We need a pivot for a light seesaw boom on the side of a wooden mast, 120 a year.

The mast is ash, 11 mm wide and 9 mm thick, and can be drilled from both sides. Taking its inner face as datum, the boom's middle plane is 5 mm away. The boom is 6 mm wide, has a 4.1 mm hole and wants 0.3 mm of end play. A nylon washer, 0.8 mm thick, goes on its outer side. The boom must come off without disturbing the mast.

It swings about 12° and has to move freely, since the lift is weak. Its weight and load come to about 2 N. Far worse is a hand pushing the boom's tail sideways: 8 N, 159 mm from the pivot, which tries to lever the pin out of the wood.

The sideways push gives 8 x 159 = 1,270 Nmm, too much for a thin pin glued into 9 mm of wood. So the pin has a 14 mm flange that bears on the mast. It is turned from 11SMnPb30 bar of that diameter and zinc plated.

Behind the flange a 3.9 mm spigot, 6 mm long, enters the mast. It is tapped M2, and a screw from the far side draws the flange tight. The flange overhangs the 11 mm mast, so at worst the push levers about the mast's edge, 5.5 mm from the pin's axis, and pulls with 1,270/5.5 = 230 N. The spigot is glued in as well, and its 73 mm² of surface carries that at 3.15 MPa.

The flange is 1.85 mm thick, which centres the 6 mm boom with 0.15 mm of play on each side. The journal is 4 mm in a 4.1 mm hole. Beyond boom, play and washer, 7.1 mm from the flange, a 3.2 mm groove takes an E-clip, so the boom comes off sideways. A 0.4 mm chamfer leads it on.

The part in CadQuery (millimetres):

```python
"""Pivot pin."""

import cadquery as cq

end_play = 0.3
foot_w = 28
mast_t = 9
pin_d = 4
pin_flange = 14
washer_t = 0.8
spigot_d = 3.9
spigot_l = 6
spigot_tap = 6
eclip_groove = 3.2
eclip_slot = 0.65
pin_land = 1.5
bar_w = 6
pin_flange_t, pin_l = (foot_w - bar_w - end_play) / 2 - mast_t, bar_w + end_play + washer_t

spigot = cq.Workplane("XY").circle(spigot_d / 2).extrude(-spigot_l)
flange = cq.Workplane("XY").circle(pin_flange / 2).extrude(pin_flange_t)
groove = (
    cq.Workplane("XY")
    .workplane(offset=pin_flange_t + pin_l)
    .circle(pin_d / 2)
    .circle(eclip_groove / 2)
    .extrude(eclip_slot)
)

result = (
    cq.Workplane("XY")
    .circle(pin_d / 2)
    .extrude(pin_flange_t + pin_l + eclip_slot + pin_land)
    .faces(">Z")
    .edges()
    .chamfer(0.4)
    .union(flange)
    .union(spigot)
    .cut(groove)
    .faces("<Z")
    .workplane()
    .hole(2, spigot_tap)  # M2
    .faces("<Z")
    .workplane()
    .hole(1.6, spigot_tap + 1)
)
```
